We need 60,000 tyres a year, two for each 1.2 kg indoor robot. The tyre must put the axle 49 mm above the floor and grip hard floors, carpet and the edges of 10 mm door sills.

It goes on a plastic rim 85 across. Measured from the rim's inboard flange, which has a radius of 46.5, a cap of 47.4 radius begins 14 mm outboard. The rim has twelve evenly spaced keys that run 12 mm outboard from the flange. They are 1.8 wide and 1.5 high at their ends, and 0.3 wider and 0.2 higher at the flange. A fender arch of radius 51.5 surrounds the wheel.

The motor can stall at 0.29 N m, and a leaning pet can add 100 N. The tyre must come off for replacement, and must not mark floors.

Grip and easy replacement ask for a soft ring that holds by its own stretch. TPE can be injection moulded in short cycles, which suits 60,000 a year.

The bore is 84.2 mm, so the tyre stretches by about 1 % onto the 85 mm rim. Stretch alone could creep round under a stall, so twelve slots, 2 mm wide, take the rim's keys. They share 0.29 / 0.043 = 7 N. The slots are 2.1 mm deep from the bore and clear the keys, 1.7 high at the flange, by 0.4 mm, so the tyre seats on the rim and not on the keys.

The outside is 98 mm, 13 mm wide, with 1 mm left to the cap. Eighty-four cross grooves, 1.2 wide and 0.8 deep, give edges that catch on a sill. About 4 mm of rubber remains between a groove and a slot. The mould parts in the middle of the tread, so each half draws its half of every groove.

CAD program (CadQuery, mm):

```python
"""Tyre, drawn about the axle as Z. Heights run outboard from the robot's middle, so the rim's flange is at Z = 76."""

import cadquery as cq

AXLE_Z = 49
TYRE_Y, TYRE_W, RIM_R, TREADS, TREAD_W, TREAD_DEEP = 76, 13, 42.5, 84, 1.2, 0.8
TYRE_STRETCH, TYRE_KEYS, KEY_W, KEY_H = 0.4, 12, 2, 1.5

base = cq.Workplane("XY", origin=(0, 0, TYRE_Y))

keys = (
    base.polarArray(RIM_R, 180 / TYRE_KEYS, 360, TYRE_KEYS)
    .rect(2 * KEY_H + 0.4, KEY_W)
    .extrude(TYRE_W)
)
treads = (
    base.polarArray(AXLE_Z, 180 / TREADS, 360, TREADS)
    .rect(2 * TREAD_DEEP, TREAD_W)
    .extrude(TYRE_W)
)

tyre = (
    base.circle(AXLE_Z)
    .circle(RIM_R - TYRE_STRETCH)  # stretched onto the rim and its keys
    .extrude(TYRE_W)
    .edges(cq.selectors.RadiusNthSelector(-1))
    .chamfer(0.4)
    .cut(keys)
    .cut(treads)
)

result = tyre
```
